In a flat network switch, air would rather flow past the main chip's heat sink than through it; one of these stands on the circuit board on each side of the sink, across the flow, to turn the air inward. From the middle of its foot line at the board's top, M3 threads lie 62 mm to each side and 6 mm towards the front, the sink's flank is 76.8 mm to one side, and the case wall at least 81.5 mm to the other, where at least 5 mm must stay open. The case lid is 33.7 mm up and may be pushed with 250 N by a hand, which should not reach the chips; the unit is mains-powered, and 40,000 are needed a year.

It is a wall and a prop at once. I mould it in PC-ABS V0, as it stands inside a mains-powered case.

The wall is 150 mm long, which nearly closes the space beside the sink and leaves 6.5 mm or more at the case wall. It is 33.5 mm high, 0.2 mm under the lid, so a push lands on it at once.

For draft it narrows from 2.1 mm at the base to 1.4 mm at the top. Even at 1.4 mm, a 50 mm length under a hand buckles only at about π² x 2300 x 11.4 / (0.7 x 33.5)² = 470 N.

A foot 11 mm deep and 1.8 mm thick takes both screws. Three ribs, 20 mm high, keep the wall upright against air and push. The shape is symmetric, so the same piece serves both sides of the sink.

The model, in CadQuery:

```python
"""Air baffle. Turns the air into the switch chip's sink; the gaps at the outer ends feed supply and uplinks."""

import cadquery as cq

HEIGHT = 43.7
SHEET = 1.0
SEAM = 0.2  # gap where two edges of the case meet
M3_CLEAR = 3.2
TRAY_TOP = HEIGHT - SHEET - SEAM
BOARD_T = 2.0
STANDOFF_H = 7
DECK = STANDOFF_H + BOARD_T  # top of the board
BAFFLE_HOLES = [(-62, 6), (62, 6)]
PLASTIC = 1.8
BAFFLE_L, BAFFLE_H, BAFFLE_FOOT, BAFFLE_RIBS, DRAFT = 150, TRAY_TOP - DECK, 11, [-54, 0, 54], 0.6


def gusset(length, height):
    return (
        cq.Workplane("XY")
        .moveTo(0, length / 2)
        .rect(1.4, length)
        .workplane(offset=height)
        .moveTo(0, 1.5 / 2)
        .rect(1.0, 1.5)
        .loft()
    )


foot = (
    cq.Workplane("XY")
    .moveTo(0, BAFFLE_FOOT / 2)
    .rect(BAFFLE_L - 2, BAFFLE_FOOT)
    .extrude(PLASTIC)
    .edges("|Z and >Y")
    .fillet(2)
    .faces(">Z")
    .workplane(origin=(0, 0, 0))
    .pushPoints(BAFFLE_HOLES)
    .hole(M3_CLEAR)
)

baffle = (
    cq.Workplane("XY")
    .rect(BAFFLE_L, PLASTIC + 0.3)
    .extrude(BAFFLE_H, taper=DRAFT)
    .union(foot)
    .edges(cq.selectors.NearestToPointSelector((0, (PLASTIC + 0.3) / 2, PLASTIC)))
    .fillet(PLASTIC / 3)
)

rib = gusset(BAFFLE_FOOT - 1, 20)
for x in BAFFLE_RIBS:
    baffle = baffle.union(rib.translate((x, 0, 0)))

result = baffle
```
